The cover closes the back of a small brushless motor and holds the rotor's tail bearing. Depths are measured inward from the face where it seats on the motor body.
- Body: 82 H7 recess, 3 mm deep. Its end section is 88.6 mm square with recessed corners, leaving flats 58 mm wide; corner radii are 7.7 mm inside and 4.3 mm outside.
- Four M3 × 10 button screws at (±39.2, ±24.8) mm, heads 5.7 × 1.65 mm, not to stand out.
- Bearing: 26 × 8 mm, from 9.8 to 1.8 mm deep, on the body's axis within about 0.03 mm; behind it a wave washer, 1.5 mm high, pressing with 60 N.
- The shaft ends 2 mm deep.
- Sensor wires cross outside an 18 mm radius, from 5.9 mm deep.
- Radial load 86 N at 3000 rpm; up to 120 °C.
- 5,000 a year.

The bearing's position matters most, so the spigot, its seating face and the bearing seat are turned in one chucking. Apart from four drilled screw holes, the rest stays as die cast, in A380, which suits 5,000 a year.

The spigot is 82 mm across and 2.5 mm high, so it never bottoms in the 3 mm recess. One of 81.97 mm, which slips in easily, is too loose: the recess may measure 82.035 mm and such a spigot turned to h6 81.948 mm, which lets the cover sit 0.044 mm off the axis, where about 0.03 mm is allowed. The bearing's own play in its seat comes on top, so 82 h6, which takes up 0.029 mm alone, is too loose as well. The spigot is therefore turned to 82 k6, at least 82.003 mm, and the seat to 26 H6, in which the ring still slides. The cover then sits within 0.016 mm of the axis and the ring, at least 25.991 mm across, within 0.011 mm of its seat's, 0.027 mm together; that leaves 0.003 mm for the turning. At its tightest the spigot is 0.025 mm larger than the recess, so the cover is pressed on. The model shows the spigot and the bearing's seat at their nominal sizes. The bearing sits in a hub about 33 mm across at its rim, which leaves a 3.5 mm wall and stays inside the wires' circle. The seat's floor is 0.3 mm deep, just behind the compressed washer. A cored hollow beyond it leaves more room behind the shaft's end.

Between hub and spigot the plate is hollowed to 3 mm, which keeps the casting even and gives the wires space. The edge is 4 mm thick and follows the body's outline. Cast pockets 1.8 mm deep sink the screw heads and leave 2.2 mm under them, so each screw reaches 7.8 mm into the body.

The model, in build123d:

```python
"""End cover. Z runs outward along the motor's axis; the seating face lies at COVER_Z = 125.8, and depths run from there toward -Z."""

from collections import defaultdict, namedtuple
from math import radians, tan
from build123d import *

FRAME = 90
SEAT_Z = 57.5
STOCK = 0.5  # cast on faces that are machined
LEAD_IN = 0.5
Ring = namedtuple("Ring", "bore d width")
B6000 = Ring(10, 26, 8)
MOTOR_LENGTH = 72.3
FLAT = 59.5
NOTCH_R = 7
LOBE_R = 5
BODY_DRAFT = 0.6
COVER = 4
BACK_Z = SEAT_Z + MOTOR_LENGTH
COVER_Z = BACK_Z - COVER
TAIL_BEARING_Z = 116
WAVE_WASHER = Ring(19.5, 25.4, 1.5)
COVER_SPIGOT_D, COVER_SPIGOT_HEIGHT, COVER_HUB_D = 82, 2.5, 34
COVER_POCKET = (6.3, 1.8)
COVER_SCREWS = [(i * 39.2, j * 24.8) for i in (-1, 1) for j in (-1, 1)]


def half_section(points):
    """A sketch to revolve, from (radius, z) points."""
    with BuildSketch(Plane.XZ) as section:
        Polygon(*points, align=None)
    return section.sketch


def turned(points, at=(0, 0)):
    """The solid of revolution of (radius, z) points, about a shaft's place."""
    with BuildPart() as body:
        revolve(half_section(points), Axis.Z)
    return Pos(*at) * body.part


def hole(points, at=(0, 0)):
    """The room of a hole, from its wall's (radius, z) points."""
    ends = [[(0, z)] if r else [] for r, z in (points[0], points[-1])]
    return turned([*ends[0], *points, *ends[1]], at)


def holes(points, places):
    """The rooms of a pattern of like holes."""
    room = hole(points)
    return [Pos(*at) * room for at in places]


def mouth(d, z, way, chamfer=LEAD_IN):
    """The chamfered mouth of a hole that runs from z along way."""
    return [(d / 2 + chamfer, z - way * 2 * STOCK), (d / 2 + chamfer, z), (d / 2, z + way * chamfer)]


def cone(d, start, end, draft):
    """The wall of a cored hole or cast boss that is d across at start and narrows toward end."""
    return [(d / 2, start), (d / 2 - abs(end - start) * tan(radians(draft)), end)]


def drafted(sketch, start, end, draft, blend=0):
    """The sketch drawn from z = start to z = end, leaning in, with its far edge rounded by blend."""
    bodies = []
    for face in sketch.faces():
        body = Solid.extrude(face, (0, 0, abs(end - start)))
        body = body.draft(body.faces().sort_by(Axis.Z)[1:-1], Plane.XY, draft)
        if blend:
            body = body.fillet(blend, body.faces().sort_by(Axis.Z)[-1].edges())
        bodies.append(Pos(0, 0, start) * (body if end > start else body.mirror(Plane.XY)))
    return Part(bodies)


def corners(sketch):
    """The vertices at which the outline of a sketch in work has a kink."""
    def spot(at):
        return round(at.X, 4), round(at.Y, 4)

    ways = defaultdict(list)
    for edge in sketch.edges():
        for vertex in edge.vertices():
            ways[spot(vertex)].append(edge.tangent_at(0 if (edge @ 0 - Vector(vertex)).length < 1e-4 else 1))
    return [vertex for vertex in sketch.vertices() if abs(ways[spot(vertex)][0].dot(ways[spot(vertex)][-1])) < 0.999]


def motor_outline(inset=0):
    """The motor's section behind its flange: a square with recessed corners."""
    with BuildSketch() as outline:
        Rectangle(FRAME - 2 * inset, FLAT - 2 * inset)
        Rectangle(FLAT - 2 * inset, FRAME - 2 * inset)
        fillet(outline.vertices().sort_by_distance((0, 0, 0))[:4], NOTCH_R + inset)
        fillet(corners(outline), LOBE_R - inset)
    return outline.sketch


TAIL_FLOOR_Z = TAIL_BEARING_Z + B6000.width + WAVE_WASHER.width
COVER_SPIGOT_Z = COVER_Z - COVER_SPIGOT_HEIGHT


def cover_casting():
    """The end cover as it leaves the die; it parts at the face that seats on the body."""
    bottom = COVER_Z - STOCK
    r = COVER_SPIGOT_D / 2
    with BuildPart() as casting:
        add(drafted(motor_outline((COVER_Z - SEAT_Z) * tan(radians(BODY_DRAFT))), bottom, BACK_Z, 2, 1))
        add(hole(cone(COVER_SPIGOT_D + 1, bottom, COVER_SPIGOT_Z, 3)))
        add(hole([(r - 3, COVER_SPIGOT_Z), (r - 3.3, COVER_Z), (r - 4.3, COVER_Z + 1)]), mode=Mode.SUBTRACT)
        add(hole([(COVER_HUB_D / 2 + 1.2, COVER_Z + 1), *cone(COVER_HUB_D, COVER_Z - 0.2, TAIL_BEARING_Z, 3)]))
        add(hole([*cone(B6000.d - 0.7, TAIL_BEARING_Z, TAIL_FLOOR_Z - STOCK, 3), (9, TAIL_FLOOR_Z - STOCK), (8.7, COVER_Z + 1)]), mode=Mode.SUBTRACT)
        add(holes(cone(COVER_POCKET[0], BACK_Z, BACK_Z - COVER_POCKET[1], 5), COVER_SCREWS), mode=Mode.SUBTRACT)
    return casting.part


with BuildPart() as cover:
    add(cover_casting())
    r = COVER_SPIGOT_D / 2  # turned to k6, for the body's H7 recess
    revolve(half_section([(r - LEAD_IN, COVER_SPIGOT_Z), (r, COVER_SPIGOT_Z + LEAD_IN), (r, COVER_Z), (FRAME, COVER_Z), (FRAME, COVER_SPIGOT_Z)]),
            Axis.Z, mode=Mode.SUBTRACT)
    add(hole([*mouth(B6000.d, TAIL_BEARING_Z, 1), (B6000.d / 2, TAIL_FLOOR_Z)]), mode=Mode.SUBTRACT)  # the bearing's seat, turned to H6
    add(holes([(1.7, COVER_Z), (1.7, BACK_Z)], COVER_SCREWS), mode=Mode.SUBTRACT)

result = cover.part
```
